Three of these carry the front door of a floor-standing electrical cabinet; 1,500 a year. Datum: the axis of the 5 mm hinge pin, with x toward the cabinet's outer side and y toward its rear.
- Body: an upright steel wall to fix to, its face at x -18.3, from y -0.5 to 15.8, where the frame turns outward.
- Door, shut: inside face at y -6. Its edge return has its inside face at x 6 and ends at y 12.8.
- The door swings 120° to the front and needs a few degrees to spare.
- Two knuckles on the door, 101.5 mm apart, hold the pin.
- Door mass 13 kg, centred 293 mm from the pin; top and bottom hinges 1010 mm apart. Someone may hang 200 N on the handle, 521 mm out.
- Indoors; hidden when shut.

The top hinge sees (130 × 293 + 200 × 521) / 1010 = 141 N sideways. The harder question is room. As the door opens, its return swings in between the pin and the wall. A straight arm would block it, so the arm leaves the front of the eye, passes in front of the return and hooks back along the wall. At 120° the return clears the hook by 0.6 mm, and they meet just before 123°.

I cut it by laser from 2.5 mm S235, curl the eye through 280° round a 5.2 mm bore and fold the hook, so no separate tube has to be welded on. It is 100 mm high, which fits between the knuckles. With the door at 90°, the arm bends with 141 × 17 / (100 × 2.5² / 6) = 23 MPa. The welded leg stops 1.5 mm short of the frame, to stay out of its fold.

CAD program (CadQuery, mm):

```python
"""Hinge leaf. A hook with a curled eye, welded to the step of the frame. Origin: the pin's axis."""

import math
import cadquery as cq

DEPTH = 450
FRONT_Y = -DEPTH / 2
DOOR_T, DOOR_RETURN = 1.2, 20
DOOR_GAP = 3
HINGE_PIN_D = 5
HINGE_PLAY = 0.2
DOOR_SWING = 120
KNUCKLE_W = 12
LEAF_H = 100
LEAF_T = 2.5
LEAF_CURL = 280
HINGE_IN = DOOR_T + KNUCKLE_W / 2
HINGE_Y = FRONT_Y + HINGE_IN
LEAF_SPARE = 3
FRAME_Y = FRONT_Y + DOOR_RETURN + DOOR_GAP
STEP_IN = 25.5


def polar(radius, degrees):
    return radius * math.cos(math.radians(degrees)), radius * math.sin(math.radians(degrees))


def leaf_heading():
    """Heading of the hinge leaf's arm, which clears the door's return when open."""
    tip = (KNUCKLE_W / 2, DOOR_RETURN - HINGE_IN)
    return math.degrees(math.atan2(tip[1], tip[0]) - math.asin(bore / math.hypot(*tip))) + DOOR_SWING + LEAF_SPARE


def arm_corner(radius, x):
    """Point at x on the arm's face that is tangent to the eye at a radius."""
    start = polar(radius, heading + 90)
    return x, start[1] + (x - start[0]) * math.tan(math.radians(heading))


bore = (HINGE_PIN_D + HINGE_PLAY) / 2
outer = bore + LEAF_T
heading = leaf_heading()
curl_start = heading + 90
curl_mid, curl_end = curl_start + LEAF_CURL / 2, curl_start + LEAF_CURL

leg_out = HINGE_IN - STEP_IN
leg_in = leg_out + LEAF_T
leg_end = FRAME_Y - HINGE_Y - 1.5
inside, outside = arm_corner(bore, leg_in), arm_corner(outer, leg_out)

leaf = (
    cq.Workplane("XY")
    .workplane(offset=-LEAF_H / 2)
    .moveTo(*polar(outer, curl_start))
    .threePointArc(polar(outer, curl_mid), polar(outer, curl_end))
    .lineTo(*polar(bore, curl_end))
    .threePointArc(polar(bore, curl_mid), polar(bore, curl_start))
    .lineTo(*inside)
    .lineTo(leg_in, leg_end)
    .lineTo(leg_out, leg_end)
    .lineTo(*outside)
    .close()
    .extrude(LEAF_H)
)

# The bend has an inside radius of LEAF_T
leaf = leaf.edges(cq.selectors.NearestToPointSelector((*inside, 0))).fillet(LEAF_T)
leaf = leaf.edges(cq.selectors.NearestToPointSelector((*outside, 0))).fillet(2 * LEAF_T)

result = leaf
```
